This shaft carries and drives one wheel of a 95 kg patrol robot; 120 are needed a year. Distances run from the outer face of the outer bearing. Inward, two 20 mm bore bearings fill 0 to 12 and 15 to 27 mm, an M20x1 locknut 27 to 36, and a drive hub with a 14 mm square bore 38 to 58. Outward, a fixed plate with a 28 mm hole fills 0 to 3, and a lip seal for a 26 mm shaft needs the next 6. The wheel's disc, 3 mm thick, seats at 16 mm, with a 30.2 mm centre hole and four M8 bolts on a 54 mm circle; a cap is held by three M3 screws on a 10 mm radius at 25 mm. Torque is 36 N m, 100 at peak. The 165 mm radius tyre adds 240 N sideways, in road spray.

Peak torque in the square settles the material. 100 N m on 14 mm flats gives about 176 MPa in shear; mild steel yields near 136. So the axle is 42CrMo4, turned from a billet, with the square milled and all but the bearing seat zinc plated against spray. The seat is masked: 8 µm of zinc would add 16 µm to its diameter, and its k5 fit spans only 9.

Diameters step up from the inner end, so bearings and nut all slide on from there: the square, M20x1, a short 18.4 mm relief, the 20 mm seat, and a 26 mm shoulder that stops the outer bearing and carries the seal. The side force bends the seat with 240 N × 0.165 m = 40 N m, or 50 MPa.

The flange is part of the shaft, so no joint between the two has to pass the torque. It is 72 mm across, round the 54 mm bolt circle, and 7 mm thick for the M8 threads. A 30 mm nose centres the wheel and takes the cap's screws in its end.

The part in OpenSCAD (millimetres):

```openscad
// Axle. Its axis is x, which points outward from the robot's middle; the outer bearing's outer face lies at x = 297.

$fn = 96;
eps = 0.01;

PITCH = 0.5;  // M3, ISO 261, coarse
PRESS = 0.02;  // the k5 bearing seat is half of PRESS over 20
SLIP = 0.02;  // the square is SLIP under 14
WHEEL_PCD = 54;
WHEEL_PILOT = 30;
CAP_SCREW_R = 10;
UPRIGHT_X1 = 297;
SHAFT_D = 18;
DRIVE_SQUARE = 14;  // DIN 808 square bores
CARDAN_HALF = 34;
CARDAN_BORE_L = 20;
CARDAN_OUTER_X = 225;
WHEEL_BEARING = [20, 42, 12];
WHEEL_BEARING_X = [270, 285];
RETAINER_T = 3;
AXLE_SHOULDER_D = 26;
V_RING_GAP = 6;
AXLE_FLANGE_D = 72;
AXLE_FLANGE_X0 = UPRIGHT_X1 + RETAINER_T + V_RING_GAP;
AXLE_FLANGE_X1 = 313;
AXLE_NOSE_X = 322;
AXLE_END_X = CARDAN_OUTER_X + CARDAN_HALF - CARDAN_BORE_L + 0.7;
AXLE_THREAD_X = CARDAN_OUTER_X + CARDAN_HALF;

AXLE_RELIEF = [18.4, WHEEL_BEARING_X[0] - 1, WHEEL_BEARING_X[0] + 1];
JOURNAL_R = WHEEL_BEARING[0] / 2;  // M20x1
SEAT_R = (WHEEL_BEARING[0] + PRESS / 2) / 2;  // k5
STUB_R = SHAFT_D / 2;  // the square's corners

// Profiles are points (radius, along the axis).
AXLE_STUB = [
    [0, AXLE_END_X],
    [STUB_R - 2.5, AXLE_END_X],
    [STUB_R, AXLE_END_X + 1.5],
    [STUB_R, AXLE_THREAD_X + eps],
    [0, AXLE_THREAD_X + eps]
];
AXLE_SHAFT = [
    [0, AXLE_THREAD_X],
    [JOURNAL_R - 0.7, AXLE_THREAD_X],
    [JOURNAL_R, AXLE_THREAD_X + 0.7],
    [JOURNAL_R, AXLE_RELIEF[1]],
    [AXLE_RELIEF[0] / 2, AXLE_RELIEF[1]],
    [AXLE_RELIEF[0] / 2, AXLE_RELIEF[2]],
    [SEAT_R, AXLE_RELIEF[2]],
    [SEAT_R, UPRIGHT_X1],
    [AXLE_SHOULDER_D / 2, UPRIGHT_X1],
    [AXLE_SHOULDER_D / 2, AXLE_FLANGE_X0],
    [AXLE_FLANGE_D / 2, AXLE_FLANGE_X0]
];
AXLE_NOSE = [
    [AXLE_FLANGE_D / 2, AXLE_FLANGE_X1],
    [WHEEL_PILOT / 2, AXLE_FLANGE_X1],
    [WHEEL_PILOT / 2, AXLE_NOSE_X - 1],
    [WHEEL_PILOT / 2 - 1, AXLE_NOSE_X],
    [0, AXLE_NOSE_X]
];

module ring_of(radius, count, start = 0) {
    for (k = [0 : count - 1])
        rotate([0, 0, start + k * 360 / count])
            translate([radius, 0, 0])
                children();
}

// A hole down from z = 0.
module hole(r, depth) {
    translate([0, 0, -depth])
        cylinder(r = r, h = depth + eps);
}

// A blind metric thread with its tap drill's run-out.
module tapped(d, depth) {
    hole(d / 2, depth);
    hole((d - PITCH) / 2, depth + 2 * PITCH);
}

// The shaft's end with the four flats that a cardan hub drives.
module drive_square() {
    intersection() {
        rotate_extrude()
            polygon(AXLE_STUB);
        translate([0, 0, AXLE_END_X - 1])
            linear_extrude(AXLE_THREAD_X - AXLE_END_X + 2)
                square(DRIVE_SQUARE - SLIP, center = true);
    }
}

module axle() {
    rotate([0, 90, 0])
        difference() {
            union() {
                drive_square();
                rotate_extrude()
                    polygon(concat(AXLE_SHAFT, AXLE_NOSE));
            }
            translate([0, 0, AXLE_FLANGE_X1])
                ring_of(WHEEL_PCD / 2, 4, 45)
                    hole(4, AXLE_FLANGE_X1 - AXLE_FLANGE_X0 + eps);
            translate([0, 0, AXLE_NOSE_X])
                ring_of(CAP_SCREW_R, 3, 60)
                    tapped(3, 7);
        }
}

axle();
```
